If a robot arm's base axis overruns, a block on its turret must run against a post in the fixed base. Measured from the flat seat on the iron base, upward: below it is a 28 H7 hole, 47 long and open into the base's connector room, with an M8 set screw pressing in from the side 16 down; the seat is spot-faced to 35 mm. A polyurethane sleeve, 46 outside, 23 bore and 78 long, is stretched over the post; the block meets it from 41 mm upward, from either side, with 17 kN at the drive's peak torque. The turret's underside passes at 87 mm. A crash at full speed may bend the post, which must then be renewable; 1,200 are needed a year.

The post is a cantilever, so its root decides. It reaches 82 mm, 5 short of the turret, and the block presses between 41 and 82, on average at 61.5. A collar of 34 by 4 mm sets the depth and carries the sleeve, which leaves a lever of 57.5 mm.

At 24 mm diameter the root sees 17,000 × 57.5 / 1,357 = 720 MPa. Quenched and tempered 42CrMo4 of this size yields at about 750 MPa, so the post just stays straight; 22 mm would see 935 and bend. I accept the thin margin, because in a crash the post is meant to give way.

The spigot is 27.96 mm, a slip fit, and 46 long, 1 short of the hole's open lower end, so the collar always seats and nothing stands out into the room below. Everything is round, so the post is turned from tempered bar and needs no later heat treatment. It is blackened.

CAD program (FreeCAD, mm):

```python
"""Stop post."""

import FreeCAD as App
import Part
from FreeCAD import Vector

LEAD = 0.5  # lead-in chamfer of seats and spigots
PLAY = 0.04  # off the diameter of a pilot or spigot
POST_HIGH = 82
POST_D = 24
POST_COLLAR = (34, 4)
POST_SPIGOT = (28, 46)

spigot = Part.makeCylinder((POST_SPIGOT[0] - PLAY) / 2, POST_SPIGOT[1], Vector(0, 0, -POST_SPIGOT[1]))
collar = Part.makeCylinder(POST_COLLAR[0] / 2, POST_COLLAR[1])
post = Part.makeCylinder(POST_D / 2, POST_HIGH - POST_COLLAR[1], Vector(0, 0, POST_COLLAR[1]))
piece = spigot.multiFuse([collar, post]).removeSplitter()

ends = [e for e in piece.Edges
        if min(abs(e.CenterOfMass.z + POST_SPIGOT[1]), abs(e.CenterOfMass.z - POST_HIGH)) < 0.01]
result = piece.makeChamfer(LEAD, ends)
Part.show(result)
```
